Output shaft and planet cage of a small gearbox: 44 Nm peak, 1,530 N sideways at station -22 and 630 N endwise. Stations count from the machine's mounting face, plus toward the motor.

- Shaft: 16 h6 from -37 to -7, keyway for DIN 6885 A 5 x 5 x 25, M5 end thread.
- Nut: M20 x 1, from -7 to 0.5. It clamps a bearing of bore 30 (0.5 to 12.5) and a 0.5 shim behind it.
- Rear bearing: bore 40, from 28.5 to 35.5. The carrier must draw its inner ring forward.
- Three planets: tips Ø22.3, 10 wide, centred at 22.5 and 13.7 from the axis, with a 0.46 washer at each end and 0.2 to 0.4 end play. Their pins are Ø8 x 17.5.
- The sun, Ø7.3 with a Ø8 shank, comes in from behind as far as 16.3. Its hub, Ø20, starts at 33.3.
- A fixed wall stands at 37.2.

We build 3,000 a year.

Shaft and cage carry the same torque, so one 42CrMo4 piece avoids a joint. It is forged, because a bar thick enough for the cage would mostly be cut away along the Ø16 shaft. Turning, milling and grinding follow. Under the keyway a Ø13 core remains, with 102 MPa of shear at 44 Nm.

Three windows, 26 x 11.2 mm, take the planets from the side and leave 0.28 mm of end play. Between them stand posts 4.9 mm deep at the middle. The cage is Ø39.8, so the rear bearing passes over it from the front and stops against a Ø43 lip, which draws it forward.

The pin holes are Ø7.97 in front and Ø7.98 in the rear plate. The lighter rear fit keeps the bearing seat round, as only 2.3 mm of wall lies outside the pin. The rim of each hole is staked over its pin. A Ø36.5 recess receives the hub, and a Ø12 bore the sun.

The part in FreeCAD (millimetres):

```python
"""Carrier. Output shaft and planet cage in one piece. Origin level with the mounting face; keyway and first planet on +X."""

import math
import FreeCAD as App
import Part
from FreeCAD import Vector

LEAD = 0.3  # lead-in on bores and shaft ends
UNDERCUT_W, UNDERCUT_DEEP = 0.9, 0.2  # wheel relief at ground shoulders
PILOT_H = 7
PLANETS = 3
ORBIT_R = 13.7
MESH_AT = 22.5  # middle of the gears
FRONT_BORE = 30
FRONT_W = 12
REAR_BORE, REAR_W = 40, 7  # 71808-B, 40 degree contact, 4.9 kN dynamic
FRONT_BEARING_AT = 0.5
REAR_BEARING_AT = 28.5
FRONT_SEAT_D, REAR_SEAT_D = FRONT_BORE + 0.01, REAR_BORE + 0.01  # k5
SHIM_T = 0.5
FRONT_SHOULDER_AT = FRONT_BEARING_AT + FRONT_W
SHAFT_D, SHAFT_L, SHAFT_CHAMFER, SHAFT_FILLET = 16, 37, 0.5, 0.5  # h6
KEYWAY_W, KEYWAY_L, KEYWAY_DEEP, KEYWAY_END = 5, 25, 3, 2.5  # DIN 6885 A 5 x 5 x 25
END_THREAD_D, END_THREAD_L, END_DRILL_L, CENTRE_D = 5, 12.5, 16, 7.2  # DIN 332 M5, 60 degree centre
NUT_THREAD_D = 20
THREAD_CHAMFER = 0.6
THREAD_RELIEF_D, THREAD_RELIEF_W = 18.4, 2
JOURNAL_AT = 1  # short of the bearing's face, so that the nut presses the ring
CAGE_AT, CAGE_D, CAGE_CHAMFER = FRONT_SHOULDER_AT + SHIM_T, 39.8, 1  # the chamfer clears the rollers' cage
WINDOW_W, WINDOW_H, WINDOW_R = 26, 11.2, 3.3  # leaves each planet 0.28 of end play
WINDOW_END_AT = MESH_AT + WINDOW_H / 2
LIP_AT, LIP_D, LIP_T = REAR_BEARING_AT + REAR_W, 43, 1.2
RECESS_AT, RECESS_D = 32.5, 36.5
SUN_WAY_D, SUN_WAY_AT = 12, 15.3  # through the rear plate and into the front one, clear of the sun
PIN_DRILL_D, PIN_FLOOR_AT, PIN_SEAT_AT = 7.8, 13.8, 14.3
PIN_FRONT_HOLE_D, PIN_REAR_HOLE_D = 7.97, 7.98  # the light fit keeps the rear bearing's seat round
STAKE_LIP_D, STAKE_PUNCH_D, STAKE_PROUD = 7.5, 8.3, 0.1  # each hole's rim is staked over its pin
PIN_D, PIN_L = 8, 17.5
COARSE_PITCH = {3: 0.5, 5: 0.8}
DRILL_POINT = 140
ORIGIN, AXIS = Vector(0, 0, 0), Vector(0, 0, 1)


def half_section(*corners):
    """Half of a turned section, from (diameter, z) corners."""
    points = [Vector(d / 2, 0, z) for d, z in corners]
    return Part.Face(Part.makePolygon(points + points[:1]))


def band(d_from, d_to, z, width):
    """Half section of a groove or a plain ring."""
    return half_section((d_from, z), (d_to, z), (d_to, z + width), (d_from, z + width))


def turn(section):
    return section.revolve(ORIGIN, AXIS, 360)


def at_planets(shape):
    """Copies of a shape, from the first planet's place to all of them."""
    return [shape.rotated(ORIGIN, AXIS, 360 * planet / PLANETS) for planet in range(PLANETS)]


def point_length(d):
    return d / 2 / math.tan(math.radians(DRILL_POINT / 2))


def blind_hole(d, depth, sink_d, sink_angle=90, drill_d=None, drill_depth=None):
    """A countersunk hole from z = 0 down to a drill's point; if tapped or reamed, the drill goes on deeper."""
    drill_d, drill_depth = drill_d or d, drill_depth or depth
    sink = (sink_d - d) / 2 / math.tan(math.radians(sink_angle / 2))
    beyond = [(drill_d, -depth), (drill_d, -drill_depth)] if drill_d < d else []
    return turn(half_section((0, 0), (sink_d, 0), (d, -sink), (d, -depth), *beyond, (0, -drill_depth - point_length(drill_d))))


def tapped_hole(d, depth, drill_depth, sink_d=None, sink_angle=90):
    return blind_hole(d, depth, sink_d or d + 2 * LEAD, sink_angle, d - COARSE_PITCH[d], drill_depth)


def root_of_shoulder(part, z):
    circles = [e for e in part.Edges if isinstance(e.Curve, Part.Circle) and abs(e.CenterOfMass.z - z) < 0.01]
    return min(circles, key=lambda e: e.Curve.Radius)


def machined_carrier():
    """The carrier as it takes its planets, before the pins are staked."""
    end = LIP_AT + LIP_T
    carrier = turn(half_section(
        (0, -SHAFT_L), (SHAFT_D - 2 * SHAFT_CHAMFER, -SHAFT_L), (SHAFT_D, SHAFT_CHAMFER - SHAFT_L), (SHAFT_D, -PILOT_H),
        (NUT_THREAD_D - 2 * THREAD_CHAMFER, -PILOT_H), (NUT_THREAD_D, THREAD_CHAMFER - PILOT_H), (NUT_THREAD_D, JOURNAL_AT),
        (FRONT_BORE - 2 * LEAD, JOURNAL_AT), (FRONT_SEAT_D, JOURNAL_AT + LEAD), (FRONT_SEAT_D, CAGE_AT),
        (CAGE_D - 2 * CAGE_CHAMFER, CAGE_AT), (CAGE_D, CAGE_AT + CAGE_CHAMFER), (CAGE_D, WINDOW_END_AT), (REAR_SEAT_D, WINDOW_END_AT + LEAD), (REAR_SEAT_D, LIP_AT),
        (LIP_D, LIP_AT), (LIP_D, end), (RECESS_D, end), (RECESS_D, RECESS_AT), (SUN_WAY_D, RECESS_AT), (SUN_WAY_D, SUN_WAY_AT), (0, SUN_WAY_AT)))
    carrier = carrier.makeFillet(SHAFT_FILLET, [root_of_shoulder(carrier, -PILOT_H)])
    # Thread run-out and wheel reliefs
    carrier = carrier.cut(turn(band(THREAD_RELIEF_D, NUT_THREAD_D, JOURNAL_AT, -THREAD_RELIEF_W)))
    carrier = carrier.cut(turn(band(FRONT_BORE - 2 * UNDERCUT_DEEP, FRONT_SEAT_D, CAGE_AT, -UNDERCUT_W)))
    carrier = carrier.cut(turn(band(REAR_BORE - 2 * UNDERCUT_DEEP, REAR_SEAT_D, LIP_AT, -UNDERCUT_W)))
    # Keyway and tapped centre
    x, r = SHAFT_D / 2 - KEYWAY_DEEP, KEYWAY_W / 2
    low = KEYWAY_END + r - SHAFT_L
    high = low + KEYWAY_L - KEYWAY_W
    slot = Part.Wire([
        Part.LineSegment(Vector(x, r, low), Vector(x, r, high)).toShape(),
        Part.Arc(Vector(x, r, high), Vector(x, 0, high + r), Vector(x, -r, high)).toShape(),
        Part.LineSegment(Vector(x, -r, high), Vector(x, -r, low)).toShape(),
        Part.Arc(Vector(x, -r, low), Vector(x, 0, low - r), Vector(x, r, low)).toShape(),
    ])
    carrier = carrier.cut(Part.Face(slot).extrude(Vector(2 * KEYWAY_DEEP, 0, 0)))
    centre = tapped_hole(END_THREAD_D, END_THREAD_L, END_DRILL_L, CENTRE_D, 60)
    carrier = carrier.cut(centre.rotated(ORIGIN, Vector(1, 0, 0), 180).translated(Vector(0, 0, -SHAFT_L)))
    # Three windows that meet on the axis and leave three posts
    window = Part.makeBox(CAGE_D, WINDOW_W, WINDOW_H, Vector(0, -WINDOW_W / 2, MESH_AT - WINDOW_H / 2))
    window = window.makeFillet(WINDOW_R, [e for e in window.Edges if abs(e.Length - CAGE_D) < 1e-6])
    for tool in at_planets(window):
        carrier = carrier.cut(tool)
    # Pin holes through the rear plate and into the front one
    sink_d = PIN_D + 2 * LEAD
    sink = (sink_d - PIN_REAR_HOLE_D) / 2 / math.tan(math.radians(118 / 2))
    pin_hole = turn(half_section(
        (0, PIN_FLOOR_AT), (PIN_DRILL_D, PIN_FLOOR_AT), (PIN_DRILL_D, PIN_SEAT_AT),
        (PIN_FRONT_HOLE_D, PIN_SEAT_AT), (PIN_FRONT_HOLE_D, MESH_AT), (PIN_REAR_HOLE_D, MESH_AT),
        (PIN_REAR_HOLE_D, RECESS_AT - sink), (sink_d, RECESS_AT), (0, RECESS_AT)))
    for tool in at_planets(pin_hole.translated(Vector(ORBIT_R, 0, 0))):
        carrier = carrier.cut(tool)
    return carrier.removeSplitter()


pin_end = PIN_SEAT_AT + PIN_L
floor, slope = pin_end + STAKE_PROUD, (PIN_REAR_HOLE_D - STAKE_LIP_D) / 2
lip = turn(half_section((PIN_REAR_HOLE_D, pin_end - slope), (STAKE_LIP_D, pin_end), (STAKE_LIP_D, floor), (STAKE_PUNCH_D, floor), (STAKE_PUNCH_D, pin_end - slope)))
carrier = machined_carrier()
# A flat punch drives the rim of each hole down onto the pin's chamfer
for ring in at_planets(lip.translated(Vector(ORBIT_R, 0, 0))):
    carrier = carrier.fuse(ring)
carrier = carrier.removeSplitter()
punch = Part.makeCylinder(STAKE_PUNCH_D / 2, RECESS_AT - floor, Vector(ORBIT_R, 0, floor))
for tool in at_planets(punch):
    carrier = carrier.cut(tool)

result = carrier.removeSplitter()
Part.show(result)
```
